- Joins one leg of a landing skid to the shell of a small camera drone. Four per aircraft, 160,000 a year.
- Datum: the leg's axis, with z = 0 at the skid's shoulder.
- Below: a hollow skid spigot, 12.6 mm at the root and 11.2 mm at its tip, 8.5 mm long, on a shoulder of 13.9 mm. It has a pilot hole for a 1.7 mm screw at z 5.5, facing inboard.
- Above: a flat, round recess of 22.2 mm in the shell at z 15. Its 2 mm wall has a 6.5 mm hole in the middle and two 3 mm holes, 6.2 mm fore and aft of it.
- A lead with its plug must pass from the shell into the leg through a 6.5 mm way.
- In a hard landing the leg brings 41 N upward and 2.0 N m of sideways bending at z = 0.
- A broken skid must be replaceable.

The socket is a PC-ABS moulding with a cup on each side of a 1.5 mm floor. The lower cup has the spigot's taper with about 0.04 mm to spare, so the leg sits firmly and its 8.5 mm length takes the bending. The outside flares from 14.6 mm at the skid to 22 mm at the shell. That thickens the wall round the spigot from about 1 mm at the lip to over 3 mm at the floor, and gives a wide foot against the shell.

Two bosses in the upper cup take 2.2 mm screws driven from inside the shell, so no heads show there. A 1.7 mm cross screw keeps the leg in. Its hole is the only feature across the mould's opening, and takes one slide. The plastic enters through the middle of the floor. Drilling out that sprue makes the 6.5 mm way for the lead.

The part in OpenSCAD (millimetres):

```openscad
// Leg socket.

$fn = 96;
eps = 0.01;

LEG_D = 14;  // diameter of the leg at its seam with the socket
SOCKET_H = 15;
SOCKET_R = 11;
SOCKET_WAY = 6.5;
TENON = [6.3, 5.6, 8.5];  // radius at the root and the tip, length
TENON_CONE = 0.35;  // height of its seat
SOCKET_SCREW_R = 6.2;
CROSS_SCREW = [7.1, 0, 5.5];
PILOT = 1.85;
SMALL_CLEAR = 2;
BOSS = 5;

root = TENON[0];
tip = TENON[1];
length = TENON[2];
floor_z = length + 1.7;

// The centre of the circle through three points.
function centre(a, b, c) =
    let (d = 2 * (a.x * (b.y - c.y) + b.x * (c.y - a.y) + c.x * (a.y - b.y)))
    [(a * a * (b.y - c.y) + b * b * (c.y - a.y) + c * c * (a.y - b.y)) / d,
     (a * a * (c.x - b.x) + b * b * (a.x - c.x) + c * c * (b.x - a.x)) / d];

// Points of the arc from a through b to c, in n steps.
function arc(a, b, c, n = 24) =
    let (
        m = centre(a, b, c),
        r = norm(a - m),
        from = atan2(a.y - m.y, a.x - m.x),
        to = atan2(c.y - m.y, c.x - m.x)
    )
    concat(
        [a],
        [for (i = [1 : n - 1])
            let (t = from + (to - from) * i / n)
            m + r * [cos(t), sin(t)]],
        [c]
    );

// A round boss or core pin of diameter d at z0, which narrows toward z1.
module post(d, z0, z1, draft = 0.7) {
    h = abs(z1 - z0);
    translate([0, 0, z0])
        mirror([0, 0, z1 < z0 ? 1 : 0])
            cylinder(h = h, r1 = d / 2, r2 = d / 2 - h * tan(draft));
}

module shell() {
    rotate_extrude()
        polygon(concat(
            arc([7.3, 0], [8.75, SOCKET_H / 2], [SOCKET_R, SOCKET_H]),
            [
                [SOCKET_R - 1.5, SOCKET_H],
                [SOCKET_R - 2.9, floor_z],
                [SOCKET_WAY / 2, floor_z],
                [SOCKET_WAY / 2, length + 0.2],
                [tip + 0.03, length + 0.2],
                [root + 0.04, TENON_CONE],
                [LEG_D / 2, 0]
            ]
        ));
}

module socket() {
    difference() {
        union() {
            shell();
            for (y = [SOCKET_SCREW_R, -SOCKET_SCREW_R])
                translate([0, y, 0])
                    post(BOSS - 0.4, SOCKET_H, floor_z - 0.5, -1);
        }
        for (y = [SOCKET_SCREW_R, -SOCKET_SCREW_R])
            translate([0, y, 0])
                post(PILOT, SOCKET_H + eps, SOCKET_H - 5.1, 0.5);
        translate(CROSS_SCREW)
            rotate([0, 90, 0]) {
                post(3.5, 0, 5, -1);
                post(SMALL_CLEAR, 1, -3, 0);
            }
    }
}

socket();
```
